Under the cargo deck of our carrier, two long steel tubes run fore and aft, 50 mm wide and 30 mm high, with 418 mm between them. I want a member that joins them under each seam across the deck. There are three a carrier, 300 a year, all alike.

Datum: midway between the tubes, on the seam, level with their tops.
- Two deck plates meet here with a 2 mm seam. Each is held by M5 screws at 120 mm left and right, 11 mm from the seam. Each thread needs 10 mm of room across.
- Sealing tape, 42 mm wide, lies on top, centred on the seam.
- Cable clips hang underneath on M6 screws, at 167 mm to the left, and at 87, 127 and 167 mm to the right.
- Worst load: half of a 500 kg cargo at 2 g, 4.9 kN, spread along the member.
- Frame and member are welded, then coated.

The top has to carry 42 mm of tape and two rows of nuts, so I use rectangular tube 50 mm wide, laid flat. At 30 mm high it is flush with the long tubes above and below, which leaves the space underneath to the cables.

With its ends taken as free, 4,900 N x 418 / 8 = 256 Nm. A wall of 2.5 mm gives a section modulus of about 3,400 mm3, hence 75 MPa. S235 is enough, and welds readily to the long tubes.

A 2.5 mm wall is too thin to tap, so all threads are rivet nuts. Four 7 mm holes in the top take those for the deck. Four 9 mm holes underneath are countersunk to 11 mm, so that the clips sit flat.

The tube is sawn square to 418 mm and drilled in a jig. Every piece gets the clip holes, used or not, so there is only one kind to stock.

CAD program (OpenSCAD, mm):

```openscad
// Cross bearer.

$fn = 96;

SIDES = [-1, 1];
SEAM_X = 234;
BEARER_W = 50;
BEARER_H = 30;
BEARER_WALL = 2.5;
SCREW_OFF = 11;
CROSS_SCREW_X = 120;
DECK_NUT = 7;
FRAME_NUT = 9;
FRAME_NUT_HEAD = 11;
CLIP_FOOT = 18;
CLIP_XS = [-185, 105, 145, 185];
eps = 0.01;

module rounded_rectangle(width, height, r) {
    offset(r = r)
        square([width - 2 * r, height - 2 * r], center = true);
}

module box_section(width, height, wall) {
    difference() {
        rounded_rectangle(width, height, 1.5 * wall);
        rounded_rectangle(width - 2 * wall, height - 2 * wall, wall / 2);
    }
}

// Hole from the origin along -z.
module bore(d, depth) {
    translate([0, 0, -depth - eps])
        cylinder(d = d, h = depth + 2 * eps);
}

// 90 degree countersunk hole from the origin along +z.
module countersunk_bore(d, head, depth) {
    sink = (head - d) / 2;
    translate([0, 0, -eps])
        cylinder(d = d, h = depth + 2 * eps);
    translate([0, 0, -eps])
        cylinder(r1 = head / 2 + eps, r2 = d / 2, h = sink + eps);
}

CROSS_BEARER_X = SEAM_X - BEARER_W / 2;
BEARER_CLIPS = [for (x = CLIP_XS) [x - sign(x) * CLIP_FOOT, 0, -BEARER_H]];

module bearer(start, end, screws) {
    difference() {
        translate([start, 0, -BEARER_H / 2])
            rotate([90, 0, 90])
                linear_extrude(height = end - start)
                    box_section(BEARER_W, BEARER_H, BEARER_WALL);
        for (at = screws)
            translate(at)
                bore(DECK_NUT, BEARER_WALL);
    }
}

difference() {
    bearer(-CROSS_BEARER_X, CROSS_BEARER_X,
           [for (i = SIDES, j = SIDES) [i * CROSS_SCREW_X, j * SCREW_OFF, 0]]);
    for (at = BEARER_CLIPS)
        translate(at)
            countersunk_bore(FRAME_NUT, FRAME_NUT_HEAD, BEARER_WALL);
}
```
